The stern of our pool vehicle sits low and needs about 0.6 litres of lift, high up on the outside of the last frame plate. All positions count from the hull's axis, in that plate's flat outer face. The plate offers two M4 threads, 80 mm up and 72 mm to each side.

Below your part is the battery lid, 180 mm across and centred on the axis. Its thumb nuts reach out to 91 mm radius. Fingers turn them at each battery change, and the lid then comes straight out to the rear, with your part staying in place. Depth is 10 m at most, 0.1 MPa, and the lift must not fade. Build one a year.

Lift that must last at 0.1 MPa calls for rigid closed-cell PVC foam. A single slab, routed and drilled from 40 mm sheet, gives it without a mould.

The slab is 204 mm wide and stands from 58 to 161 mm above the axis. An arch of 98 mm radius is cut from its lower edge, which leaves 7 mm beside the thumb nuts and lets the lid pass. What remains is about 163 cm² x 4 cm = 0.65 litres.

Foam creeps under a screw head. The two fixing holes are therefore 8.5 mm, for 8 mm metal sleeves as long as the slab is thick, so the screws clamp on metal. A 12 mm washer goes under each head and keeps the slab on its sleeves, as the 7 mm head of an M4 screw would pass through the hole. Between hole and arch 5 mm of foam is left, the thinnest place. The outer corners are rounded to 8 mm, and two 9 mm holes go through higher up.

The model, in FreeCAD:

```python
"""Stern float."""

import FreeCAD as App
import Part
from FreeCAD import Vector

TOP_TAPS = ((72, 80), (92, 74))  # M4 threads, across and up; this float uses the first pair
SLAB_W, SLAB_Z, SLAB_T, SLAB_EYE = 204, (58, 161), 40, (76, 134, 9)
SLAB_ARCH_R = 98  # clears the thumb nuts
SLEEVE_HOLE = 8.5


def mirrored(x, y):
    return [(-x, y), (x, y)]


def through(x, y, r):
    return Part.makeCylinder(r, SLAB_T + 2, Vector(x, y, -1))


foam = Part.makeBox(SLAB_W, SLAB_Z[1] - SLAB_Z[0], SLAB_T, Vector(-SLAB_W / 2, SLAB_Z[0], 0))
upright = [e for e in foam.Edges if e.BoundBox.ZLength > SLAB_T / 2]
foam = foam.makeFillet(8, upright)
foam = foam.cut(through(0, 0, SLAB_ARCH_R))
for x, y in mirrored(*SLAB_EYE[:2]):
    foam = foam.cut(through(x, y, SLAB_EYE[2] / 2))
for x, y in mirrored(*TOP_TAPS[0]):
    foam = foam.cut(through(x, y, SLEEVE_HOLE / 2))

result = foam
Part.show(result)
```
